Forty a year. This part carries the front universal joint of a moving cockpit on a low steel base. Datum: centre of its top face, x across, y forward.

- The top is 37 mm above two cross tubes, which lie at y = -140 to -90 and 94 to 145.
- The joint's foot has M10 screws at (±36, 3) and (±36, 27) and 8 mm dowels at (±53, 15), whose distance scatters by 0.1 mm.
- End cheeks are welded on; their inner faces are 790.5 mm apart. Each has a floor 4.8 mm thick on the base, reaching 45 mm inward. M8 screws at (±375, ±65), driven from above, hold the floors to the base.
- Panel sockets: M24 at (-250, 0), M16 at (-250, 42) and (-250, 76), M27 at (256, -40).
- Cables pass in grommets for 32 mm holes at (±90, -35).
- Levelling feet at (±325, 70) are turned from above.

Load: 2 kN down and 1,315 N m of yaw at peak. Feet and hands touch it.

A shallow channel does this: one S235 plate, 4.76 mm thick, laser cut and folded down along both long edges. Its flanges stand on the two cross tubes for most of their length, so the joint's load goes straight into the base. The channel is 230 mm deep, which puts each flange over its tube. The flanges are cut back at the ends to clear the cheeks' floors.

Yaw decides the dowel seats. 1,315 N m over 106 mm is 12.4 kN on each, or 326 MPa of bearing in the plate. That is above plain yield, and tolerable only as a confined peak that the clamped screws share. One seat is a reamed hole of 8.02 mm. The other is a milled slot of 8.02 x 9 mm that points at the first, so it takes up the scatter while its flanks still bear the yaw.

A window near each end gives access to the levelling feet and to the screws in the cheeks' floors. Outer edges and windows have a 0.3 mm break for hands.

The part in CadQuery (millimetres):

```python
"""Pedestal. The origin is the centre of the top's underside: the top face lies on z = 4.76, and the flanges point down."""

import math

import cadquery as cq

SIDES = (-1, 1)  # left, right
PLATE = 4.76  # brackets; also their inside bend radius
EDGE_BREAK = 0.3  # brushed on the long plates that a hand meets; smaller round holes are only deburred
CLEAR = {3: 3.4, 4: 4.5, 5: 5.5, 6: 6.6, 8: 9, 10: 10.5}  # ISO 273
BASE_W = 800
BASE_TOP = 60
PEDESTAL_Y = 1100
YOKE_PIN = 45
YOKE_BOLTS = (72, 24)
DOWEL_HOLE = 8.02
DOWEL_X = 53
DOWEL_SLOT = 9  # a plate's second hole is this long toward the first, which takes up the scatter of their distance; its flanks bear the yaw
FRONT_PIVOT = cq.Vector(0, 1230, 142)
PEDESTAL_L, PEDESTAL_TOP = 230, FRONT_PIVOT.z - YOKE_PIN
CHEEK_FLOOR = 50
PEDESTAL_WINDOW, WINDOW_RADIUS = [(345, -88), (386, -88), (386, 88), (275, 88)], 8
SOCKETS = {"supply": (-250, 0, 24), "command": (-250, 42, 16), "sound": (-250, 76, 16), "loom": (256, -40, 27)}  # x, y, thread
HARNESS_X, HARNESS_Y, HARNESS_D = 90, -35, 32

PEDESTAL_MID = PEDESTAL_Y + PEDESTAL_L / 2

x, y, high = BASE_W / 2 - PLATE, PEDESTAL_L / 2 - 2 * PLATE, PEDESTAL_TOP - BASE_TOP - 2 * PLATE
notch = CHEEK_FLOOR - PLATE + 1  # clears the cheek's floor

# Top plate, its edges broken up to the bends
window = (
    cq.Workplane("XY")
    .polyline(PEDESTAL_WINDOW)
    .close()
    .extrude(PLATE)
    .edges("|Z")
    .fillet(WINDOW_RADIUS)
)
top = (
    cq.Workplane("XY")
    .rect(2 * x, 2 * y)
    .extrude(PLATE)
    .cut(window)
    .cut(window.mirror("YZ"))
    .faces("|Z")
    .edges()
    .filter(lambda edge: abs(edge.Center().y) < y - 1)
    .chamfer(EDGE_BREAK)
)

# Bend, a quarter turn down from the plate's front edge
diagonal = math.sqrt(0.5)
bend = (
    cq.Workplane("YZ", origin=(0, -y, -PLATE))
    .moveTo(0, PLATE)
    .lineTo(0, 2 * PLATE)
    .threePointArc((-2 * PLATE * diagonal, 2 * PLATE * diagonal), (-2 * PLATE, 0))
    .lineTo(-PLATE, 0)
    .threePointArc((-PLATE * diagonal, PLATE * diagonal), (0, PLATE))
    .close()
    .extrude(x, both=True)
)

# Flange below the bend
half = [(x, 0), (x, high - 2 * PLATE), (x - PLATE, high - PLATE), (x - notch, high - PLATE), (x - notch, high)]
profile = [(u, -v) for u, v in half] + [(-u, -v) for u, v in reversed(half)]
flange = (
    cq.Workplane("XZ", origin=(0, -y - PLATE, -PLATE))
    .polyline(profile)
    .close()
    .extrude(PLATE)
    .faces("|Y")
    .edges("not >Z")
    .chamfer(EDGE_BREAK)
)

# Holes for the harness, the sockets, and the yoke's bolts and dowels
holes = (
    cq.Workplane("XY")
    .pushPoints([(s * HARNESS_X, HARNESS_Y) for s in SIDES])
    .circle(HARNESS_D / 2)
    .extrude(PLATE)
)
for u, v, d in SOCKETS.values():
    holes = holes.pushPoints([(u, v)]).circle((d + 0.4) / 2).extrude(PLATE)
yoke_holes = (
    cq.Workplane("XY", origin=(0, FRONT_PIVOT.y - PEDESTAL_MID, 0))
    .rarray(*YOKE_BOLTS, 2, 2)
    .circle(CLEAR[10] / 2)
    .extrude(PLATE)
    .pushPoints([(-DOWEL_X, 0)])
    .circle(DOWEL_HOLE / 2)
    .extrude(PLATE)
    .pushPoints([(DOWEL_X, 0)])
    .slot2D(DOWEL_SLOT, DOWEL_HOLE)
    .extrude(PLATE)
)

result = (
    top.union(bend)
    .union(flange)
    .union(bend.mirror("XZ"))
    .union(flange.mirror("XZ"))
    .cut(holes)
    .cut(yoke_holes)
)
```
